- Connects a ball stud to the end of a thin push rod. Each machine has six rods with two ends each: 60 pieces a year.
- Datum: the stud's shoulder, z = 0, with z running into the rod.
- Stud: M4 thread, 8 mm long; its shoulder is a hexagon 5.5 mm across flats.
- Rod: aluminium tube, 10 mm outside and 8 mm inside, drawn, so the bore varies by up to 0.1 mm. Its end lies at z = 5.
- Load: 105 N along the rod, push and pull, reversing with every stroke.
- Stud and rod must stay in line, and the six rods of a machine must match in length.
- Nothing may stand out beyond the tube's 10 mm.
- Dry room.

Sixty small round pieces a year are lathe work, and 6061 matches the tube. The spigot is turned first, and then holds the piece for nose and thread, so both run on one axis.

The spigot is 7.8 mm across and 10 long. That leaves 0.1 mm all round for adhesive and for the drawn bore's spread. The bond sees 105 / (3.14 x 7.8 x 10) = 0.43 MPa, low for a structural adhesive under reversing load.

A shoulder at z = 5 meets the tube's end, so the length comes from turned faces and not from the adhesive. The nose keeps the tube's 10 mm for 1 mm and then tapers to 7 mm, which still backs the whole hexagon, 6.4 mm across its corners.

The M4 thread is 10 mm deep, so the 8 mm stud seats on its shoulder before it bottoms. It runs down into the spigot, where nearly 2 mm of wall surrounds it.

CAD program (CadQuery, mm):

```python
"""Rod insert."""

import cadquery as cq

LEAD_IN = 0.4  # chamfer on the spigot's end
TUBE_PLAY = 0.2
PITCH = {2: 0.4, 2.5: 0.45, 3: 0.5, 4: 0.7, 5: 0.8, 6: 1}
TAP_DRILL = {2: 1.6, 2.5: 2.05, 3: 2.5, 4: 3.3, 5: 4.2, 6: 5}
POINT = 0.3  # length of a 118 degree drill's point, in diameters
ROD_D = 10
ROD_NOSE_D = 7
ROD_NOSE_L = 5
ROD_WALL, INSERT_SPIGOT, INSERT_TAP = 1, 10, 10


def revolved(points):
    return cq.Workplane("XZ").polyline(points).close().revolve(360, (0, 0, 0), (0, 1, 0))


def under_tap(d, depth):
    return depth + 2 * PITCH[d]


def tapped(d, depth):
    drill = TAP_DRILL[d]
    end = under_tap(d, depth)
    return revolved([
        (0, 0),
        (d / 2, 0),
        (d / 2, depth),
        (drill / 2, depth),
        (drill / 2, end),
        (0, end + POINT * drill),
    ])


INSERT_R = ROD_D / 2 - ROD_WALL - TUBE_PLAY / 2
INSERT = [
    (0, 0),
    (ROD_NOSE_D / 2, 0),
    (ROD_D / 2, ROD_NOSE_L - 1),
    (ROD_D / 2, ROD_NOSE_L),
    (INSERT_R, ROD_NOSE_L),
    (INSERT_R, ROD_NOSE_L + INSERT_SPIGOT),
    (0, ROD_NOSE_L + INSERT_SPIGOT),
]

result = (
    revolved(INSERT)
    .faces(">Z").edges().chamfer(LEAD_IN)
    .cut(tapped(4, INSERT_TAP))
)
```
